A drone's landing leg is bolted to the outside of a hollow cast aluminium beam with a 3 mm wall. I need the threaded part that takes its bolts inside.

Measured up the leg's axis from the level of the beam's lower rim, the two stainless M5 bolts stand at 10 and 32 mm, square to the wall. The flat inner face of the wall is the seat. Wall and leg lean 9 degrees, so the floor that closes the beam takes some of the height: within 5 mm of the wall and 6 mm either side of the bolts, there is room from 4 to 45 mm up the leg. The beam is closed for good after assembly, so no spanner can reach in when a leg is replaced.

In a 2 g landing the foot pushes up with 255 N, 77 mm outboard of the lower bolt. Damp and chemical residue may get in. Quantity: 80,000 a year.

The landing gives 255 N x 77 mm = 20 N m. Over bolts 22 mm apart that pulls the lower one with about 0.9 kN. The 3 mm cast wall would hold fewer than four turns of M5 thread, and they would wear each time a leg is changed.

One bar with both threads can't turn once both bolts have caught, as loose nuts would. With both bolts out it would drop inside the closed beam, so it is bonded to the wall with epoxy before the floor goes on. The bond also keeps it from turning with the first bolt in and the last one out. The bar also spreads the pull over the wall between the bolts.

It is 5 mm thick, one bolt diameter, which gives six turns of thread. It is 12 mm wide and runs from 5 to 37 mm, 5 mm past the centre of each hole, which leaves 1 mm above the beam's floor. With 6 mm past each, the leaning bar's lower inner corner would clear the floor by only 0.04 mm, and a bar sawn slightly long would hold the floor off its rim. Stainless 304 resists the residue, and its threads wear less than cast aluminium's. On stainless bolts they can gall when dry, so the bolts get fresh thread lock at each leg change, which also lubricates them as they are driven.

A plain rectangle needs no die: it is sawn from 12 x 5 mm flat bar, then drilled and tapped right through in a jig that sets the 22 mm pitch.

The part in FreeCAD (millimetres):

```python
"""Nut bar."""

import FreeCAD as App
import Part
from FreeCAD import Vector

NUT_PLATE_T = 5
LEG_BOLTS = (10, 32)
NUT_BAR = (12, LEG_BOLTS[0] - 5, LEG_BOLTS[1] + 5)  # width and ends; the lower end clears the beam's floor by 1 mm

width, z0, z1 = NUT_BAR
bar = Part.makeBox(NUT_PLATE_T, width, z1 - z0, Vector(-NUT_PLATE_T / 2, -width / 2, z0))

# M5 tapped holes, through the bar
NUT_BAR_BORES = [
    Part.makeCylinder(5 / 2, NUT_PLATE_T + 2, Vector(-NUT_PLATE_T / 2 - 1, 0, z), Vector(1, 0, 0))
    for z in LEG_BOLTS
]

result = bar.cut(NUT_BAR_BORES)
Part.show(result)
```
